A ball nut drives a prosthetic knee. It sits in a block that rocks a few degrees on two short pins, and this part holds those pins. Origin: the pins' axis, on the leg's middle plane; (forward, up).

- Rocking block: 42 wide, 24 front to back, 24 high, centred on the origin. The screw passes down through it and must stay clear.
- Pins: 8 mm, one from each side, in lined bushes 10 mm outside and 7.5 long, with 15 mm flanges on the outside.
- Base plate: top face at -24. Two M5 screws come up at 23 forward, 10 either side of the middle; two 4 mm dowels at 23 forward, 20 either side.
- Side plates: inner faces 52 apart, their rear edges 14 forward, each with an M6 screw at (24, -5).
- Load along the screw: 2 kN in use, 3.7 kN in an overrun.
- Sweat. Two a year.

The nut's load hangs behind the base plate, so the part is a solid foot with two cheeks reaching back. I mill it from 7075-T6, then tumble and anodise it.

The cheeks stand 43 apart, which gives the rocking block 0.5 mm each side. They are 7 thick, enough to seat the bushes, and 34 high. At their root, 13.5 mm from the pins, a step outside leaves 5.8 mm, and an overrun gives 1,850 × 13.5 / (5.8 × 34² / 6) = 22 MPa. The gap between them is open at the back, above and below, so the screw runs through freely.

The cheeks make the part 57 wide. Ahead of them it steps in to 52, so that the side plates lie flat on it. The foot is 18 long and takes the M5 and M6 threads, each 10 deep, and dowel holes 7.5 deep. The dowels set the pin axis square to the leg before the screws are tight.

CAD program (build123d, mm):

```python
"""Nut fork."""

from build123d import *

PIVOT = (-66, -296)
LEAD_IN = 0.5
BUSH_LEAD_IN = 1  # it takes the bend under a wrapped bush's flange
PITCH = {2.5: 0.45, 3: 0.5, 4: 0.7, 5: 0.8, 6: 1, 8: 1.25}
DOWEL = 4
EDGE = 0.3  # edges are broken by so much
BUSH_WALL = 1
PIVOT_D = 8
BASE_TOP = -320
BRACKET_GAP = 52
BRACKET_BACK = -52
FORK_SCREW = (-42, -301)
FORK_H, FORK_TAIL, FORK_R = 34, 14, 10
FORK_FRONT, FORK_W, FORK_GAP, FORK_BLEND = -34, 57, 43, 3
FORK_BOLTS = [(-43, -10), (-43, 10)]
FORK_TAP = 10
FORK_DOWELS = [(-43, -20), (-43, 20)]
DOWEL_HOLE = 7.5
HIGH = (Align.CENTER, Align.CENTER, Align.MAX)
FLIP = Rot(180, 0, 0)
SIDES = (-1, 1)


def flank(x, z, y):
    """A place on the leg's side, with its own z pointing away from the leg's middle and its own y up."""
    return Pos(x, y, z) * Rot(0, 0, 0 if y < 0 else 180) * Rot(90, 0, 0)


def lead_in(d, size=LEAD_IN):
    Cone(d / 2, d / 2 + size, size, align=HIGH, mode=Mode.SUBTRACT)


def tapped(m, depth):
    """A blind thread, drilled two pitches deeper."""
    Cylinder(m / 2, depth, align=HIGH, mode=Mode.SUBTRACT)
    Cylinder((m - PITCH[m]) / 2, depth + 2 * PITCH[m], align=HIGH, mode=Mode.SUBTRACT)


def bore(d, depth):
    Cylinder(d / 2, depth, align=HIGH, mode=Mode.SUBTRACT)


def rounded_outline(corners):
    """A polygon from (x, y, corner radius)."""
    with BuildSketch() as outline:
        Polygon(*[c[:2] for c in corners], align=None)
        for x, y, radius in corners:
            if radius:
                fillet(outline.vertices().sort_by_distance((x, y, 0))[0], radius)
    return outline.sketch


def fork_outline():
    """From the side, about the nut's pivot."""
    front, back, foot = FORK_FRONT - PIVOT[0], BRACKET_BACK - PIVOT[0], BASE_TOP - PIVOT[1]
    return rounded_outline([(front, foot, 0), (front, 2, 6), (back, FORK_H / 2, 6), (-FORK_TAIL, FORK_H / 2, FORK_R), (-FORK_TAIL, -FORK_H / 2, FORK_R), (back, -FORK_H / 2, 5.5), (back, foot, 0)])


def fork_gap():
    """Between the cheeks, in plan."""
    back = BRACKET_BACK - PIVOT[0]
    return rounded_outline([(back, -FORK_GAP / 2, FORK_BLEND), (back, FORK_GAP / 2, FORK_BLEND), (-30, FORK_GAP / 2, 0), (-30, -FORK_GAP / 2, 0)])


FORK_STEP = BRACKET_BACK - PIVOT[0] - 0.5  # the bracket plates lie ahead of it

seat, foot = PIVOT_D + 2 * BUSH_WALL, BASE_TOP - PIVOT[1]
with BuildPart() as fork:
    extrude(Plane.XZ * fork_outline(), amount=FORK_W / 2, both=True)
    with Locations(*[(FORK_STEP, s * (BRACKET_GAP / 2 + 5), 0) for s in SIDES]):
        Box(30, 10, 60, align=(Align.MIN, Align.CENTER, Align.CENTER), mode=Mode.SUBTRACT)
    extrude(fork_gap(), amount=30, both=True, mode=Mode.SUBTRACT)
    with Locations(*[flank(0, 0, s * FORK_W / 2) for s in SIDES]):
        bore(seat, FORK_W / 2)
        lead_in(seat, BUSH_LEAD_IN)
    with Locations(*[flank(FORK_SCREW[0] - PIVOT[0], FORK_SCREW[1] - PIVOT[1], s * BRACKET_GAP / 2) for s in SIDES]):
        tapped(6, FORK_TAP)
    with Locations(*[Pos(x - PIVOT[0], y, foot) * FLIP for x, y in FORK_BOLTS]):
        tapped(5, FORK_TAP)
    with Locations(*[Pos(x - PIVOT[0], y, foot) * FLIP for x, y in FORK_DOWELS]):
        bore(DOWEL, DOWEL_HOLE)
        lead_in(DOWEL, EDGE)

result = fork.part
```
